Rain falls through the open motor pods of a six-rotor drone, and must not run on into the hollow arms. This part closes the pod's neck, a slightly tapered plastic bore of 29.7 mm where the part sits. Three leads pass through: two of 3.5 mm, 5 mm below the bore's axis and 5.5 mm to either side, and one of 2.2 mm, 5 mm above the axis. On the pod's side, 9.5 mm clear of the part, a level 3 mm cross pin runs through the bore's axis. The part must hold the leads still against vibration, and come out again for repair. At six per aircraft, 720 are needed a year.

A soft disc can seal both the bore and the leads, and it needs no mould: it is cut from 3 mm EPDM sheet, which stands rain and sunlight.

The disc is 30.2 mm across, half a millimetre over the bore. Pressing it in squeezes it inward, so holes cut to the leads' own diameters close on them. Smaller holes would make threading harder. The closest holes, the two for the thick leads, keep 7.5 mm of rubber between them.

Three millimetres is thin enough to push into place by hand and, once the pod's cross pin is driven out, to peel out. A bead of peelable silicone round the edge holds it there.

The part in CadQuery (millimetres):

```python
"""Neck bung. Grips the leads, and keeps the rain that falls through the pod out of the arm.
The bore's axis is z, and +x points up."""

import cadquery as cq

NECK_BORE = (28.8, 29.8)
BUNG_T = 3
ARM_LEADS = [(3.5, 5.5, -5), (3.5, -5.5, -5), (2.2, 0, 5)]

result = cq.Workplane("XY").circle(NECK_BORE[1] / 2 + 0.2).extrude(BUNG_T)
for d, y, z in ARM_LEADS:
    result = result.cut(cq.Workplane("XY").center(z, y).circle(d / 2).extrude(BUNG_T))
```
